This is the left-hand grip by which an attendant steadies and steers a stair chair, 200 a year, lifted with up to 500 N by gloved hands in the rain. It goes over a metal stem: measured from the elbow, a 27 mm shoulder at 103 mm, then a 20 mm spigot to 163 mm with a flat 7.5 mm off its axis on the outer side, M4 threads at 114 and 126 mm on the inner side, and a 7 mm bore that brings up a 4 mm cable. It carries a snap-in thumb stick (16 mm hole), a snap-in trigger (10 mm hole) and, on its outer flank, a hand lever with a 14 mm wide foot and two M4 screws 16 mm apart, which points to the elbow.

Three controls on three faces, a hollow for the cable and a bent handle would need a costly mould with several slides. At 200 a year the grip is sintered from PA12 in one piece.

The handle is an oval that grows from 30 × 28 to 43 mm and leans forward by up to 53°, so the wrist stays straight. Its walls are about 4 mm. With 500 N at 225 mm from the elbow, the slim section at 174 mm, where the handle leaves the bell, bends by 25.5 N m, or 14 MPa.

A bell with a 65 mm flange stops the hand from sliding down. Inside it, a land faces the stem's flat with 0.15 mm of play, so that the grip goes on only one way round and cannot turn far, and two counterbored holes take the M4 screws.

The thumb stick sits on the inner flank and the trigger under the front, where forefinger and thumb fall. A flat pad on the outer flank has two 5 mm holes for threaded inserts, since screws would soon strip nylon.

CAD program (build123d, mm):

```python
"""Left grip."""

import math
from build123d import *

STEM_SHOULDER = 103
STEM_SPIGOT = (20, 163)
STEM_BORE = 7
STEM_FLAT = (7.5, 107)
GRIP_SCREWS = (114, 126)
GRIP_SEAT = 14
GRIP_WALL = 3
GRIP_BELL = [(14.5, STEM_SHOULDER), (21, 122), (25, 150), (32.5, 157), (32.5, 160), (21, 168), (14, 174)]
GRIP_ROWS = [(166, 0, 0, 30, 28), (182, 1, 5, 30, 28), (201, 4, 13, 31, 29), (225, 10, 26, 33, 30), (244, 19, 42, 37, 33), (256, 35, 53, 42, 37), (270, 52, 53, 43, 39), (283, 62, 52, 36, 34), (289, 67, 52, 18, 20)]
TRIGGER_AT, TRIGGER_TILT, STICK_AT, STICK_FACE = (240, 46), 143, (268, 49), 17.5
HAND_LEVER_AT = 108
HAND_LEVER_SEAT = 26
HAND_LEVER_SCREWS = (-34, -18)
HAND_LEVER_W = 14
CLEAR = {3: 3.4, 4: 4.5, 5: 5.5, 6: 6.6, 8: 9, 10: 11, 12: 12.5}


def rounded_path(corners, closed=True):
    """Lines through corners (x, y, radius), each corner rounded."""
    points, stops = [Vector(c[0], c[1]) for c in corners], []
    for k, (p, corner) in enumerate(zip(points, corners)):
        r = corner[2] if len(corner) > 2 and (closed or 0 < k < len(points) - 1) else 0
        if not r:
            stops.append([p])
            continue
        a, b = (points[k - 1] - p).normalized(), (points[(k + 1) % len(points)] - p).normalized()
        half = math.acos(a.dot(b)) / 2
        stops.append([p + a * (r / math.tan(half)), p + (a + b).normalized() * (r / math.sin(half) - r), p + b * (r / math.tan(half))])
    edges = []
    for here, after in zip(stops, stops[1:] + stops[:1] * closed):
        edges += [Edge.make_three_point_arc(*here)] if len(here) == 3 else []
        edges += [Edge.make_line(here[-1], after[0])] if (after[0] - here[-1]).length > 1e-6 else []
    return Wire(edges)


def outline(corners):
    face = Face(rounded_path(corners))
    return face if face.normal_at().Z > 0 else -face


def half_section(corners):
    """The (r, z) profile of a round piece, to be revolved about z."""
    return Plane.XZ * outline(corners)


def facing(at, way):
    """A place whose z looks along way."""
    return Plane(at, z_dir=way).location


def grip_body(inset=0.0):
    rows = GRIP_ROWS[:-1] if inset else GRIP_ROWS
    planes = [Plane((b, 0, a), x_dir=(math.cos(math.radians(tilt)), 0, -math.sin(math.radians(tilt))), z_dir=(math.sin(math.radians(tilt)), 0, math.cos(math.radians(tilt)))) for a, b, tilt, _, _ in rows]
    return Solid.make_loft([Wire(Edge.make_ellipse(max(row[3], row[4]) / 2 - inset, min(row[3], row[4]) / 2 - inset, plane)) for row, plane in zip(rows, planes)])


def stick_place(side):
    return facing((STICK_AT[1], -side * STICK_FACE, STICK_AT[0]), (0, -side, 0))


def hand_lever_place():
    return Pos(0, HAND_LEVER_SEAT, HAND_LEVER_AT) * Rot(-90, 0, 0)


def trigger_place():
    return Pos(TRIGGER_AT[1], 0, TRIGGER_AT[0]) * Rot(0, TRIGGER_TILT, 0)


side = 1

(r0, z0), (r1, z1), (r2, z2), *flange = GRIP_BELL
bore, floor = STEM_SPIGOT[0] / 2 + 0.15, STEM_SPIGOT[1] + 0.5
with BuildPart() as grip:
    with BuildSketch(Plane.XZ):
        with BuildLine():
            ThreePointArc((r0, z0), (r1, z1), (r2, z2))
            Polyline((r2, z2), *flange, (0, flange[-1][1]), (0, z0), (r0, z0))
        make_face()
    revolve(axis=Axis.Z)
    add(grip_body())
    add(grip_body(GRIP_WALL + 1), mode=Mode.SUBTRACT)
    revolve(half_section([(0, z0), (bore + 0.7, z0), (bore, z0 + 0.7), (bore, z1 + 11), (r1 - 1.5, z1 + 16), (r2 - 3.5, z2 - 2), (bore, z2 + 4), (bore, floor), (STEM_BORE, floor), (STEM_BORE, floor + 6),
                          (0, floor + 6)]), Axis.Z, mode=Mode.SUBTRACT)
    with Locations((0, side * (STEM_FLAT[0] + 0.15 + 2), STEM_FLAT[1] + 1)):  # faces the stem's flat, 0.15 clear of it
        Box(14, 4, STEM_SPIGOT[1] - STEM_FLAT[1] - 1, align=(Align.CENTER, Align.CENTER, Align.MIN))
    with Locations(*[facing((0, -side * GRIP_SEAT, a), (0, -side, 0)) for a in GRIP_SCREWS]):
        Cylinder(CLEAR[4] / 2, 14, mode=Mode.SUBTRACT)
        Cylinder(4.5, 10, align=(Align.CENTER, Align.CENTER, Align.MIN), mode=Mode.SUBTRACT)
    if side > 0:  # the hand lever's seat
        with BuildSketch(hand_lever_place()):
            with Locations((0, sum(HAND_LEVER_SCREWS) / 2)):
                SlotCenterToCenter(HAND_LEVER_SCREWS[1] - HAND_LEVER_SCREWS[0], HAND_LEVER_W, rotation=90)
        extrude(amount=-11)
        with Locations(*[hand_lever_place() * Pos(0, y) for y in HAND_LEVER_SCREWS]):
            Cylinder(2.5, 9, align=(Align.CENTER, Align.CENTER, Align.MAX), mode=Mode.SUBTRACT)
    for place, seat, hole in ((stick_place(side), 12, 8), (trigger_place(), 7.5, 5)):
        with Locations(place):
            Cylinder(seat, 5, align=(Align.CENTER, Align.CENTER, Align.MAX))
            Cylinder(seat, 8, align=(Align.CENTER, Align.CENTER, Align.MIN), mode=Mode.SUBTRACT)
            Cylinder(hole + 0.1, 20, mode=Mode.SUBTRACT)
            with Locations((0, 0, -5)):
                Cylinder(hole + 1, 9.5, align=(Align.CENTER, Align.CENTER, Align.MAX), mode=Mode.SUBTRACT)

result = grip.part
```
